Needed: the member that ties two bed beams together at the end of a robot track and holds an end stop.

- The beams are 150 square steel tubes, their corners rounded to 16, with 425 clear between them. The member is welded to both.
- A 4 mm floor sheet lies on top of it, with its underside 100 above the beams' underside. The sheet reaches from beam to beam and folds down flat over the member's outer side. Below the beams there is 130 of free height.
- The stop post stands on the sheet. Two M10 screws come down through it, 97.5 to one side of the bay's middle, 28 before and 28 behind the member's centre line.
- In a crash the post is pushed along the track with 5.5 kN, 125 above the sheet. The more heavily loaded screw then pulls with about 7.6 kN.
- 84.5 to the other side of the middle, on the centre line, the tip of an M4 screw may come through the sheet.
- The bed is stress-relieved after welding. 240 a year.

The crash twists this member. The push acts 125 above the sheet, 179 above the middle of a 100 mm deep section, so the torque is 5.5 x 0.179 = 0.98 kN m. A closed tube is the right section for that. In 100 x 100 x 10 tube the shear is 985,000 / (2 x 90² x 10) = 6 MPa.

That stress would allow a much thinner wall. The screws set it instead: 10 mm gives an M10 thread one diameter of depth, so the post screws straight into the tube with no nut inside a closed section. The 100 height brings its top under the floor sheet with its underside level with the beams.

It is S235 tube, sawn square to 425, bevelled and welded at both ends. One 8 mm hole vents the tube during welding. I put it 84.5 from the middle, where it also gives the M4 screw's tip a free space.

Plain square ends would need fillet welds, and on the top and the outer side a 6 mm fillet would hold the floor sheet 6 off the tube. So the top and both upright sides of each end have a 6 x 45° bevel; with both sides bevelled, one part serves at either end of the track. The welds on the top and the outer side are ground flush. At 6 deep, the welds take the twist with 985,000 / (2 x 90² x 6) = 10 MPa. The underside stays square: it meets the beams' rounded corners, and the weld fills that groove.

CAD program (build123d, mm):

```python
"""End cross member.

x runs from beam to beam, y along the track, z up. The origin is the tube's middle, 50 above the beams' underside.
"""

from build123d import *

BED_L = 2754
BED_END = BED_L / 2
BEAM = 150
BEAM_X = 575
BAY_W, BAY_X = BEAM_X - BEAM, BEAM_X / 2
CROSS = 100  # square tube
CROSS_WALL, CROSS_R = 10, 16
BEVEL = 6  # at 45°, for welds that are ground flush under the floor sheet
VENT = 8  # lets the air out of each tube during welding
FLOOR_T = 4
END_CROSS_Y = BED_END - FLOOR_T - CROSS / 2
STOP_X = 190
STOP_SCREWS = (-28, 28)  # M10, from the end cross member's middle
GUIDE_X = -388
GUIDE_HOLES = [(16, END_CROSS_Y * k / 2) for k in range(-2, 3)]  # M4
END_CROSS_TAPS = [(STOP_X - BAY_X, y) for y in STOP_SCREWS]
END_CROSS_VENT = -GUIDE_X - GUIDE_HOLES[0][0] - BAY_X  # clears the M4 screw's tip
ON = (Align.CENTER, Align.CENTER, Align.MIN)
UNDER = (Align.CENTER, Align.CENTER, Align.MAX)


def through(diameter, depth):
    """A hole of that depth down from each current place."""
    Cylinder(diameter / 2, depth, align=UNDER, mode=Mode.SUBTRACT)


def square_tube(size, wall, radius):
    with BuildSketch() as section:
        RectangleRounded(size, size, radius)
        RectangleRounded(size - 2 * wall, size - 2 * wall, radius - wall, mode=Mode.SUBTRACT)
    return section.sketch


with BuildPart() as member:
    extrude(Plane.YZ * square_tube(CROSS, CROSS_WALL, CROSS_R), amount=BAY_W / 2, both=True)
    with Locations(*[Location((0, 0, 0), (turn, 0, 0)) * Location((s * (BAY_W - BEVEL) / 2, 0, (CROSS - BEVEL) / 2), (0, 45 * s, 0)) for turn in (-90, 0, 90) for s in (-1, 1)]):
        Box(3 * BEVEL, CROSS, 2 * BEVEL, align=ON, mode=Mode.SUBTRACT)  # top and upright sides; the underside stays square
    with Locations(*[(x, y, CROSS / 2) for x, y in END_CROSS_TAPS]):  # M10 for the stop post
        through(10, CROSS_WALL)
    with Locations((END_CROSS_VENT, 0, CROSS / 2)):
        through(VENT, CROSS_WALL)

result = member.part
```
